- Job: a free-turning joint between two flat toy pieces that lie side by side, pushed together and pulled apart by hand.
- Datum: the plane midway between the two pieces. Each fills the space from 0.1 to 7.9 mm on its side.
- Both are ABS (in one of the four places one of them is acetal), each with a 4.9 mm hole that opens into a recess 6 mm wide and 0.8 mm deep at each face.
- Other pieces pass close by: nothing may stand further than 8 mm from the datum.
- Motion: up to 117°, fast, without grease.
- Load: 25 N across the pin.
- The pieces must not slide apart in use.
- Needed: 80,000 a year.

Free turning rules out any tight fit, so the shank is plain and 4.7 mm across, with 0.2 mm of play. Acetal runs dry on ABS and springs well, which the ends need.

A collar in the middle, 5.7 mm across and 1.6 mm long, lies half in each piece's recess and centres the pin. At each end a barb grows to 5.5 mm and opens in the far recess. Its back slopes at 45°, so a firm pull brings it out again.

To pass the hole, each prong must close by 0.3 mm. A slit 1 mm wide and 6 mm deep allows that, with 0.4 mm left. The pin ends 7.8 mm from the datum. Both ends are alike, so it can't go in the wrong way.

It is injection moulded, with a core slide from each end for the 3 mm bore. The gate sits on a flat of the collar, where its stub can't rub.

CAD program (CadQuery, mm):

```python
"""Smooth pin."""

import cadquery as cq

PITCH = 8
GAP = 0.1                                # each piece stays so far inside its grid cell
SHANK = 4.7                              # pins and cross axles: 0.2 of play in a round hole
SLIP = 0.06                              # play of an axle, bar or peg in the hole that holds it
LEAD_IN = 0.4
PIN_BORE = 3
COLLAR, COLLAR_HALF = 5.7, 0.8
GATE_SINK = 0.35
PIN_LONG = 7.8                           # from the middle of the collar
BARB, BARB_FROM = 5.5, 7                 # its back is a 45 degree ramp: a pin pulls out again with about 25 N
SLIT, SLIT_DEEP = 1, 6                   # each prong closes by 0.3 in a hole


def pin_end():
    """Half a collar, and a hollow shank up z with a slit, barbed tip. The prongs spring along x."""
    tip, foot, rise = PIN_LONG, BARB_FROM, (BARB - SHANK) / 2
    end = (
        cq.Workplane("XZ")
        .polyline([
            (PIN_BORE / 2, 0), (COLLAR / 2, 0), (COLLAR / 2, COLLAR_HALF), (SHANK / 2, COLLAR_HALF),
            (SHANK / 2, foot), (BARB / 2, foot + rise), (SHANK / 2 + GAP / 2, tip), (PIN_BORE / 2, tip),
        ])
        .close()
        .revolve(360, (0, 0, 0), (0, 1, 0))
    )
    # the barb thins out toward the slit, so that all of it passes the hole
    thinning = (
        cq.Workplane("XY", origin=(0, 0, foot - LEAD_IN))
        .circle(COLLAR)
        .slot2D(BARB + SLIP, SHANK + SLIP)
        .extrude(PITCH)
    )
    slit = (
        cq.Workplane("XZ", origin=(0, 0, tip))
        .slot2D(2 * SLIT_DEEP, SLIT, 90)
        .extrude(COLLAR, both=True)
    )
    return end.cut(thinning).cut(slit)


def gate_flat():
    """Cut from a pin's collar, where it is gated."""
    return cq.Workplane("XY", origin=(COLLAR / 2, 0, 0)).box(2 * GATE_SINK, COLLAR, 2 * COLLAR_HALF)


end = pin_end()
body = end.union(end.rotate((0, 0, 0), (1, 0, 0), 180)).cut(gate_flat())

result = body
```
